The nose of a 48 g flying toy ends in a separate tip, which meets walls and furniture first. Coordinates in mm: x runs aft, z up from the floor, y = 0 on the centre line.

- It joins the body at x = -170. There the body is 7.4 wide to each side at z 24.5, with its top at z 32.2 and belly at z 18.2.
- Its lines must run on smoothly. At x = -155 the body has half width 10.4, top 38.4 and belly 16.5.
- A round peg on the body, centred at z 24.5, reaches 6 forward of the joint. It tapers from 7.0 across at the joint to 5.5 at its end.
- It is fixed for good, without heat.
- It must end forward of the joint by no more than 25, and must not be sharp.
- It is light grey all through.

The tip must be soft and nearly weightless, so I mould it from solid bead foam in its own colour. No paint is needed.

It reaches 21 mm forward, to x = -191. The section shrinks slowly at first and is still almost 5 mm wide 2 mm before the end, so the point is blunt. Near the joint the sections follow the slope of the body behind, and no step shows.

The socket copies the peg with 0.05 mm of room all round and at its end for a cold contact cement. The taper centres the cap while the glue sets. About 15 mm of solid foam remain ahead of the socket to take a knock.

Every section grows toward the joint, and the socket opens there too. The cap is therefore moulded point first and leaves a plain two-part tool along its axis.

CAD program (build123d, mm):

```python
"""Nose cap."""

import math
from build123d import *

PART_Z = 21
GLUE = 0.05
NOSE_JOINT, PEG_D, PEG_TIP_D, PEG_L, PEG_Z = -170, 7.5, 5.5, 6, 24.5
TIP_ROWS = [(-189, 2.4, 23.4, 25.8, 21.2, 0), (-185, 4, 23.7, 27.7, 20.1, 0), (-178, 5.8, 24.1, 30, 19, 0)]
NOSE_ROWS = [(NOSE_JOINT, 7.4, PEG_Z, 32.2, 18.2, 0.04), (-155, 10.4, 23.8, 38.4, 16.5, 0.1), (-146, 11.7, 23, 43.2, 16.1, 0.17), (-130, 12.6, 21.8, 50.9, 16.2, 0.24)]
TIP_X = -191
HULL_ROWS = [
    (-120, 13.4, 22.4, (12.7, 24.6), (12, 28), (9.3, 37.5), (6.3, 47.4), (2.5, 52), 16.4, 5),
    (-110, 16.7, 22.7, (14.5, 24.7), (12.3, 27.5), (9.3, 37.5), (6.3, 47.4), (2.5, 52.2), 15.6, 5),
    (-100, 20.4, 23.3, (16.8, 25.6), (12.8, 28), (9.3, 37.5), (6.2, 46.8), (2.5, 51.3), 15, 5),
    (-88, 24.6, 24, (19.5, 27), (13.2, 28.8), (9, 37), (5.9, 45.2), (2.4, 49.6), 14.6, 4),
    (-75, 29, 24.8, (23, 28.4), (13.2, 30), (8.8, 36.5), (5.6, 43.5), (2.3, 47.3), 14.2, 2.5),
    (-52, 36.2, 25.8, (28, 29.8), (13, 31.5), (8.5, 35), (5.5, 40.5), (2.2, 43), 13.8, 1),
    (-29, 36.2, 28.2, (27, 31.6), (11, 32.3), (7.3, 33.2), (5.1, 37.4), (2.2, 39.2), 16.5, 1),
    (-16, 36.2, 28.9, (27, 32), (11, 31.7), (7.1, 32.1), (4.8, 34.6), (2.2, 35.6), 17, 1),
    (2, 38.5, 27.8, (28, 31.4), (16, 30.6), (10, 30.3), (6, 30.3), (2.2, 30.4), 17, 1),
    (24, 42, 25.6, (32.5, 30.6), (22, 29.2), (14, 28.6), (8, 28.5), (3, 28.5), 17.2, 2),
    (50, 41.5, 22.9, (33.5, 29.3), (25, 27.8), (16, 27.2), (9, 27), (3, 27), 17.4, 2),
    (80, 40, 22.7, (33, 26.6), (24, 25.8), (16, 25.3), (9, 25.2), (3, 25.2), 17.5, 2),
    (96, 37, 22.8, (32, 24.9), (24, 24.6), (16, 24.4), (9, 24.2), (3, 24.2), 17.7, 2)]


def steps(first, last, count):
    return [first + (last - first) * k / count for k in range(count + 1)]


def turned(outline, axis=Axis.Z):
    """A body of revolution from its half outline (r, z), or (x, r) about Axis.X."""
    with BuildPart() as part:
        with BuildSketch(Plane.XZ):
            with BuildLine():
                Polyline(*outline, close=True)
            make_face()
        revolve(axis=axis)
    return part.part


def faired(place, half, way):
    """A spline across the hull, guided by the half polygon (y, z) and its mirror image."""
    guide = [place(way * y, z) for y, z in half] + [place(-way * y, z) for y, z in half[::-1]]
    through = [guide[0], *((a + 4 * b + c) / 6 for a, b, c in zip(guide, guide[1:], guide[2:])), guide[-1]]
    return Edge.make_spline(through, [guide[1] - guide[0], guide[-1] - guide[-2]], parameters=list(range(len(through))), scale=False)


def nose_guide(x, half, mid, top, belly, pinch):
    over = [(half * math.cos(t) * (1 - pinch * math.sin(t) ** 1.5) * (1 + 0.03 * math.sin(t)), mid + (top - mid) * 1.02 * math.sin(t)) for t in map(math.radians, (0, 1.5, 3, 5, 8, 15, 34, 57, 80))]
    under = [(half * math.cos(t) * (1 + 0.03 * math.sin(t)), mid - (mid - belly) * 1.02 * math.sin(t)) for t in map(math.radians, (0, 17, 38, 59, 80))]
    return x, over + under


def hull_guide(x, half, edge, deck, foot, flank, shoulder, crown, belly, tuck):
    high, deep = edge - PART_Z, PART_Z - belly
    corner = Vector(half - 0.06 * high - 0.1, edge)
    past = corner + (Vector(deck) - corner) * min(0.45, 2.5 / (Vector(deck) - corner).length)
    over = [(half, PART_Z), (half - 0.03 * high, PART_Z + 0.55 * high), (corner.X, edge), (past.X, past.Y), deck, foot, flank, shoulder, crown]
    under = [(half, PART_Z), (half - 0.03 * deep - 0.04 * tuck, PART_Z - 0.55 * deep), (half - tuck - 0.06 * deep, belly + 0.03 * tuck), (max(half - 2 * tuck - 3, 0.35 * half), belly), (0.12 * half, belly)]
    return x, over + under


GUIDES = [nose_guide(*row) for row in TIP_ROWS + NOSE_ROWS] + [hull_guide(*row) for row in HULL_ROWS]


def stations(xs):
    """The guide polygons at the places xs, on curves that never overshoot the rows."""
    at, flat = [g[0] for g in GUIDES], [[v for p in g[1] for v in p] for g in GUIDES]
    rates = [[(v - u) / (q - p) for u, v in zip(a, b)] for a, b, p, q in zip(flat, flat[1:], at, at[1:])]
    slopes = [rates[0], *([2 * p * q / (p + q) if p * q > 0 else 0 for p, q in zip(a, b)] for a, b in zip(rates, rates[1:])), rates[-1]]
    for x in xs:
        k = max([0, *(i for i, a in enumerate(at[:-1]) if a <= x)])
        h = at[k + 1] - at[k]
        t = (x - at[k]) / h
        row = [(1 + 2 * t) * (1 - t) ** 2 * a + t * (1 - t) ** 2 * h * p + t * t * (3 - 2 * t) * b + t * t * (t - 1) * h * q for a, b, p, q in zip(flat[k], flat[k + 1], slopes[k], slopes[k + 1])]
        yield x, list(zip(row[::2], row[1::2]))


def hull_section(x, guide):
    place = lambda y, z: Vector(x, y, z)
    return Face(Wire([faired(place, guide[:9], 1), faired(place, guide[9:], -1)]))


def nose_socket():
    """The peg of the airframe, with room for glue."""
    return Pos(-GLUE, 0, 0) * peg(GLUE)


def peg(more=0):
    return Pos(0, 0, PEG_Z) * turned([(NOSE_JOINT - PEG_L, 0), (NOSE_JOINT - PEG_L + 0.3, -PEG_TIP_D / 2 - more), (NOSE_JOINT + 2, -PEG_D / 2 - more), (NOSE_JOINT + 2, 0)], Axis.X)


with BuildPart() as part:
    loft([Vertex(TIP_X, 0, TIP_ROWS[0][2]), *(hull_section(*s) for s in stations([TIP_ROWS[0][0], *steps(TIP_ROWS[1][0], NOSE_JOINT, 3)]))])
    add(nose_socket(), mode=Mode.SUBTRACT)

result = part.part
```
